Two such members lie across a drone's landing frame, one before and one behind, and carry its liquid tank. Datum: the member's middle.

- Each end is welded to an upright sleeve on a leg. The sleeves are 18 mm outside, their axes 160.3 mm from the middle, and lean inward by 1.5 degrees toward the top.
- Two sleeves with a bore of 14.4 mm slide on before welding and sit 107 mm either side of the middle. They carry the tank's side guards.
- Foam of 30 mm outside diameter covers the rest, and the tank rests on it.
- Load at full thrust: 180 N downward on each member, from tank, liquid and hold-down cord. Take it at the middle.
- The frame is heat-treated as one after welding.
- Outdoors, with pesticide splashes. 400 a year.

A plain tube does this job: the guards' sleeves set 14 mm outside, and only wall, ends and a vent are left to choose.

With a 2 mm wall the section modulus is 199 mm³. Taken as a beam on two supports, 180 N at the middle of 320 mm gives 14.4 N m, or 72 MPa. That is modest for 6061, which also welds well and regains strength when the frame is aged. The wall leaves metal for the weld too.

The tube is sawn to 308 mm and both ends are coped on the notcher to a radius of 9 mm, so that they wrap the leg sleeves and the weld runs all round.

That weld shuts the tube at both ends, and without a vent the air that the torch heats would blow out through the last of the bead. So one 3 mm hole is drilled through the lower wall before welding, 134 mm from the middle. Bending is slight there, and the foam covers the hole afterwards.

I cut the copes straight, though the sleeves lean. Over the tube's height the lean moves a sleeve by less than 0.2 mm either way, so each cope is set 0.2 mm short and the weld fills the gap.

The part in OpenSCAD (millimetres):

```openscad
// Cross tube.

$fn = 96;

CAGE_D = 14;
CAGE_WALL = 2;
SLEEVE_D = 18;
FOAM_D = 30;
SKID_X = 165;
LEG_LEAN = 1.5;
KNEE_Z = 520;
KNEE = 15;
SKID_Z = FOAM_D / 2;
CROSS_Z = 194;
VENT_D = 3;
VENT_X = 134;
eps = 0.1;

// How far a leg's axis lies from the middle at height z.
function leg_x(z) =
    SKID_X - (min(z, KNEE_Z) - SKID_Z) * tan(LEG_LEAN) - max(z - KNEE_Z, 0) * tan(LEG_LEAN + KNEE);

COPE_R = SLEEVE_D / 2;
COPE_END = sqrt(pow(COPE_R, 2) - pow(CAGE_D / 2, 2));
CROSS_HALF = leg_x(CROSS_Z) - 0.2;

module rail() {
    difference() {
        rotate([90, 0, 90])
            linear_extrude(height = 2 * (CROSS_HALF - COPE_END - 0.3), center = true)
                difference() {
                    circle(d = CAGE_D);
                    circle(r = CAGE_D / 2 - CAGE_WALL);
                }

        for (x = [-CROSS_HALF, CROSS_HALF])
            translate([x, 0, 0])
                cylinder(r = COPE_R, h = CAGE_D + 2 * eps, center = true);

        // vent for welding, through the lower wall only
        translate([VENT_X, 0, -CAGE_D])
            cylinder(d = VENT_D, h = CAGE_D);
    }
}

rail();
```
